Design the upright of a low welded pedestal that carries an industrial robot arm. It stands on a flat steel floor plate and holds up a 356 mm square top plate, whose underside lies 176.6 mm above the floor plate. The top plate has four M16 threads right through it, on a 310 mm square about the common axis; the weld must stay clear of them. In operation the arm tilts the pedestal with up to 3 kN m, and hitting its end stop twists it with 6.7 kN m. At 1.4 m from the axis, tilt of this part may cost no more than 0.05 mm. We build 400 pedestals a year for indoor use.

Stiffness decides here, so I want a wide closed section. A square tube of 279.4 mm with a 9.525 mm wall does it in one piece, with no seams to weld along its length.

Its second moment of area is about 1.2 × 10⁸ mm⁴. Under 3 kN m it tilts by 3×10⁶ × 176.6 / (210,000 × 1.2×10⁸) = 0.00002 rad, which is 0.03 mm at 1.4 m. Bending stress is only about 3.5 MPa, and the end-stop twist adds about 5 MPa of shear.

The width also brings the tube's rounded corners close under the arm's bolts, so the top plate hardly bends. About 21 mm still remains between each corner and the M16 thread, enough for a fillet weld all round.

The tube is S235, which welds to both plates without preheating. It is sawn square to 176.6 mm and needs no other work; the top plate can be faced after welding.

The model, in CadQuery:

```python
"""Pedestal column."""

import cadquery as cq

MOUNT_Z = 225  # floor to the robot's mounting face
FLOOR_T = 25.4
COLUMN_W, COLUMN_WALL = 279.4, 9.525
TOP_T = 23
COLUMN_H = MOUNT_Z - FLOOR_T - TOP_T

bore = (
    cq.Workplane("XY")
    .rect(COLUMN_W - 2 * COLUMN_WALL, COLUMN_W - 2 * COLUMN_WALL)
    .extrude(COLUMN_H)
    .edges("|Z")
    .fillet(COLUMN_WALL)
)

column = (
    cq.Workplane("XY")
    .rect(COLUMN_W, COLUMN_W)
    .extrude(COLUMN_H)
    .edges("|Z")
    .fillet(2 * COLUMN_WALL)
    .cut(bore)
)

result = column
```
